Five power devices on a supply's main board give off 30.5 W together and need one common cooler. Take x = 0 at the face they are screwed to (positive on their side), y = 0 at its front end, z = 0 at the board's top.

M3 device screws enter at z 15.6, y 12, 32, 43.5, 56 and 67. The first device is 22 wide, the others 10; the tallest reaches z 21.5. Their leads enter the board from x 2.2 on, in holes up to 1.5 mm wide. Leads are at up to 400 V against the cooler, so keep 2.5 mm along the board. Two M3 screws come up through the board at x -7, y 17 and 68.

Neighbours: a capacitor at x -20, a choke at x 9.5, other parts at y -1.5 and 75.5, insulating film at z 30.7. Air, 4.4 l/s for the whole case at up to 35 °C, flows along y. Volume: 300,000 a year.

With air along y and one constant section possible, an extrusion is the obvious form: aluminium 6063, sawn to 73 mm, then drilled and tapped. It fills the height to 29.5 mm.

A spine 4.5 mm thick spreads the heat and holds the device screws. Seven fins, 1.2 thick at 3.8 pitch, reach back to x -15.5. Their gaps are 2.6 wide and 11 deep, about as slender as a die for this section should be. Two short fins reach 7 mm forward over the devices, where height is left above them.

The spine can't simply stand on the board: the edge of the nearest device lead's hole is only 1.45 mm from the device face. So below z 5 the section is cut back, and the foot starts at x -3, which makes 4.45 mm. The foot is 8 mm wide and takes the two screws from below.

The device holes run through the spine into the gap between two fins, so the screws have somewhere to end. I estimate a rise of about 38 K, to be tested.

The model, in FreeCAD:

```python
"""Heat sink. One bar for all five devices. Its origin lies at the front of their face."""

import FreeCAD as App
import Part
from FreeCAD import Vector

EDGE_R = 0.5
THREAD = 3
SINK_X, SINK_Y, SINK_L, SINK_H, SPINE = 54, 61, 73, 29.5, 4.5
FIN, FIN_PITCH, FINS = 1.2, 3.8, ((7, -15.5), (2, 7))  # count from the top, and reach from the devices' face
SINK_FOOT, UNDERCUT = (11, 6.7), (3, 5)  # the foot stands back from the devices' pads, for creepage
SINK_SCREWS = [(47, 78), (47, 129)]
DEVICE_HOLE_Z = 15.6  # the screws end between two fins
SITES = {
    "Bridge": [(SINK_X, 73)], "Boost switch": [(SINK_X, 93)], "Boost diode": [(SINK_X, 104.5)], "Leg switch": [(SINK_X, 117), (SINK_X, 128)],
}


def span(x0, x1, z0, z1):
    """A bar as long as the sink, between two pairs of coordinates in x and z."""
    return Part.makeBox(x1 - x0, SINK_L, z1 - z0, Vector(x0, 0, z0))


def sink_body():
    """In x and z, from the board's top and the face that carries the devices."""
    spine = span(-SPINE, 0, UNDERCUT[1], SINK_H)
    bars = [span(-SINK_FOOT[0], -UNDERCUT[0], 0, SINK_FOOT[1])]
    for count, reach in FINS:
        for k in range(count):
            top = SINK_H - k * FIN_PITCH
            bars.append(span(*sorted((0, reach)), top - FIN, top))
    body = spine.multiFuse(bars).removeSplitter()
    edges = [e for e in body.Edges if abs(e.tangentAt(e.FirstParameter).y) > 0.99]
    return body.makeFillet(EDGE_R, edges)


DEVICE_HOLES = [(y - SINK_Y, DEVICE_HOLE_Z) for sites in SITES.values() for _, y in sites]
FOOT_HOLES = [(x - SINK_X, y - SINK_Y) for x, y in SINK_SCREWS]

device_holes = [Part.makeCylinder(THREAD / 2, SPINE + 1.5, Vector(0, y, z), Vector(-1, 0, 0)) for y, z in DEVICE_HOLES]
foot_holes = [Part.makeCylinder(THREAD / 2, SINK_FOOT[1], Vector(x, y, 0)) for x, y in FOOT_HOLES]

result = sink_body().cut(device_holes + foot_holes)
Part.show(result)
```
